A stiffening rib runs lengthwise under the roof of a generator set's canopy. It is lowered into place with the roof, and each end needs a seat on a steel cross wall.

Measure from the wall's face, at the height of the rib's underside. The rib is 100 mm wide, flat below, and ends 3 mm from the wall. A foam cover round the rib starts 38 mm from the wall. On one of the walls a plate begins 70 mm to one side of the middle, just below the seat's level.

The worst load is a fitter kneeling over the rib's end: 1.1 kN with the rib's own share. As the rib sags, that load moves to the seat's inner edge. The walls are 2 and 3 mm sheet, welded up before coating. 600 a year.

The rib comes down from above, so an open ledge is enough. I make a plain angle from 3 mm S235, laser cut with one bend, and weld it to the wall before coating.

The ledge reaches 35 mm. Its top is flat from 6 mm off the wall, where the bend ends, so the rib gets 29 mm of bearing, and the foam cover stays 3 mm clear. The upright leg drops 40 mm down the wall and gives length for the weld. At 120 mm wide the cleat shows 10 mm on each side of the rib and clears the neighbouring plate by 10 mm.

With 1.1 kN at the very edge, the lever is longest at the top of the upright leg: 33.5 mm to the middle of its thickness. The stress is 1,100 x 33.5 / (120 x 3² / 6) = 205 MPa, below the 235 MPa yield. A thickness of 2 mm would give about 470 MPa and fail.

The part in FreeCAD (millimetres):

```python
"""Rib cleat."""

import math
import FreeCAD as App
import Part
from FreeCAD import Vector

BEND_R = 3  # inner radius
RIB_CLEAT = 120, 35, 40  # width, reach and drop of the seats under its ends
CLEAT_T = 3

wide, reach, drop = RIB_CLEAT
y = -wide / 2
outer = BEND_R + CLEAT_T
centre = Vector(outer, y, -outer)
middle = Vector(-math.sqrt(0.5), 0, math.sqrt(0.5))  # from the bend's centre to the middle of its arcs

a = Vector(0, y, -drop)
b = Vector(0, y, -outer)
c = Vector(outer, y, 0)
d = Vector(reach, y, 0)
e = Vector(reach, y, -CLEAT_T)
f = Vector(outer, y, -CLEAT_T)
g = Vector(CLEAT_T, y, -outer)
h = Vector(CLEAT_T, y, -drop)

profile = Part.Wire([
    Part.LineSegment(a, b).toShape(),
    Part.Arc(b, centre + middle * outer, c).toShape(),
    Part.LineSegment(c, d).toShape(),
    Part.LineSegment(d, e).toShape(),
    Part.LineSegment(e, f).toShape(),
    Part.Arc(f, centre + middle * BEND_R, g).toShape(),
    Part.LineSegment(g, h).toShape(),
    Part.LineSegment(h, a).toShape(),
])
cleat = Part.Face(profile).extrude(Vector(0, wide, 0))

result = cleat
Part.show(result)
```
